A satellite receiver of 45 g stands on top of a hollow fin on a drone's lid. The fin's top is plastic sheet only 1.65 mm thick, and needs support from inside where the receiver's screws pull on it.
- Three M3 x 8 screws come from inside, on a 20 mm circle about the fin's axis, at 0, 120 and 240°. Their heads are 5.7 mm across.
- The receiver is tapped 6 mm deep. Between it and the fin lies a rubber seal, 0.85 mm thick when squeezed.
- A 3 mm lead passes down the axis through a 9 mm hole in the fin.
- The flat inside the fin's top is 29 mm across.
- Outdoor use, with vibration from the rotors. 120 a year.

The screws must squeeze the seal evenly without their heads sinking into thin plastic. A flat disc under all three does that better than three loose washers, and is one piece to hold inside a narrow fin.

It is laser-cut from 1.5 mm 6061-T6 and deburred, with no tool to pay for. At 28 mm across it nearly fills the 29 mm flat, yet stays 0.5 mm clear of the rounded corner all round. The screw heads reach a radius of 12.85 mm, so they lie fully on the disc.

The middle hole is 9 mm, like the one in the fin, and the screw holes are 3.4 mm. Disc, sheet and seal add up to 1.5 + 1.65 + 0.85 = 4 mm. That leaves 4 mm of each screw in the receiver, short of the bottom of its 6 mm thread.

The model, in CadQuery:

```python
"""Puck backing."""

import cadquery as cq

M3_CLEAR = 3.4
PUCK_SCREW_CIRCLE = 20
PUCK_BACKING_D = 28
PUCK_BACKING_T = 1.5

d = PUCK_BACKING_D
thickness = PUCK_BACKING_T

disc = (
    cq.Workplane("XY")
    .circle(d / 2)
    .circle(4.5)
    .polarArray(PUCK_SCREW_CIRCLE / 2, 0, 360, 3)
    .circle(M3_CLEAR / 2)
    .extrude(thickness)
)

result = disc
```
